- Keeps a ladder hinge unlocked after its lever is let go, so that one person can release the two sides in turn.
- It travels with a notched disc on a 12 mm pivot, in the space from 7 to 9 mm above the disc's middle plane.
- The disc locks at 33°, -41.5° and -107°. Opening moves the lock block through rising angles.
- The block has prongs 10 mm wide in the ring's plane. Their inner ends are 29 mm from the pivot when locked, 40 when the block rides on the disc's rim, and 43 when fully lifted.
- On opening, the block must still drop into each notch; on folding, it must pass them all.
- A slot in the disc, about 30 mm out and centred on 136°, allows 22° of turn. A light spring anchored 36 mm out at 62° pulls the ring back.
- 300,000 a year.

Everything hangs on the finger's radius. At 42.3 mm it slips under a prong lifted to 43 and then holds the block 2.3 mm higher than the rim does. There is one finger for each notch.

The two sides of a finger differ. Opening brings the prong against a steep 45° side, which pushes the ring round until the block can drop in beside the finger. Folding brings it against a gentle 28° side, and the block rides over.

An ear at 125° is bent down through the disc's slot. It takes the spring and limits the ring's turn.

I stamp the ring from 1.5 mm C45 in a progressive die, which leaves it 0.5 mm of play in its space. The prongs rub on the finger tips, so it is hardened to 38 HRC, then zinc plated. One bend and rounded corners keep the tool simple.

The part in OpenSCAD (millimetres):

```openscad
// Blocking ring.

$fn = 96;

LEAN = 74.5;  // legs to the floor
HUB_TOP = 7;
PIVOT_D = 12;
PLAY = 0.2;
PAWL_ANGLE = 33;
LOCKS = [40, 180 - LEAN, 180];  // A-frame, bridge and straight
NOTCHES = [for (lock = LOCKS) PAWL_ANGLE + lock - 180];
CORNER = 1.5;
RING_T = 1.5;
RING_R = 15;
RING_Z = HUB_TOP + PLAY;
RING_BEND = 2.5;
FINGER_R = 42.3;
FINGER_TIP = 2;
// a finger's steep side is pushed, and its gentle side ridden over
PUSH_W = 4;
PUSH_RAMP = 45;
RIDE_W = 8;
RIDE_RAMP = 28;
EAR_ANGLE = 125;
EAR_R = 30;
EAR_W = 3;
EAR_ROOT = 7;

bend_x = EAR_R - RING_BEND;
bend_z = RING_Z - RING_BEND;
outer = RING_BEND + RING_T;
eps = 0.01;

// Where a finger's ramp starts, for the width and ramp of that side.
function ramp_x(width, ramp) = FINGER_R - (width - FINGER_TIP / 2) * tan(ramp);

// Points of an arc around the center of the ear's bend.
function bend_arc(r, from, to, steps = 24) = [
    for (i = [0:steps])
        let (a = from + (to - from) * i / steps)
        [bend_x + r * cos(a), bend_z + r * sin(a)]
];

// A finger along x, with rounded corners at its tip.
module finger() {
    offset(r = CORNER) offset(delta = -CORNER)
        polygon([
            [0, -PUSH_W],
            [ramp_x(PUSH_W, PUSH_RAMP), -PUSH_W],
            [FINGER_R, -FINGER_TIP / 2],
            [FINGER_R, FINGER_TIP / 2],
            [ramp_x(RIDE_W, RIDE_RAMP), RIDE_W],
            [0, RIDE_W]
        ]);
}

// The arm along x, up to where the ear bends down.
module arm() {
    polygon([
        [0, -EAR_ROOT],
        [bend_x, -EAR_W / 2],
        [bend_x, EAR_W / 2],
        [0, EAR_ROOT]
    ]);
}

// The flat part of the blocking ring: the hub, a finger for each notch, and the arm that ends in the ear.
module flat_ring() {
    translate([0, 0, RING_Z])
        linear_extrude(RING_T)
            difference() {
                // rounded roots
                offset(r = -CORNER) offset(delta = CORNER) {
                    circle(r = RING_R);
                    for (angle = NOTCHES)
                        rotate(angle) finger();
                    rotate(EAR_ANGLE) arm();
                }
                circle(d = PIVOT_D + PLAY);
            }
}

// The ear, which bends down from the end of the arm.
module ear() {
    rotate([0, 0, EAR_ANGLE])
        rotate([90, 0, 0])
            linear_extrude(EAR_W, center = true)
                polygon(concat(
                    [[bend_x - eps, RING_Z], [bend_x - eps, RING_Z + RING_T]],
                    bend_arc(outer, 90, 0),
                    [[EAR_R + RING_T, PLAY], [EAR_R, PLAY]],
                    bend_arc(RING_BEND, 0, 90)
                ));
}

union() {
    flat_ring();
    ear();
}
```
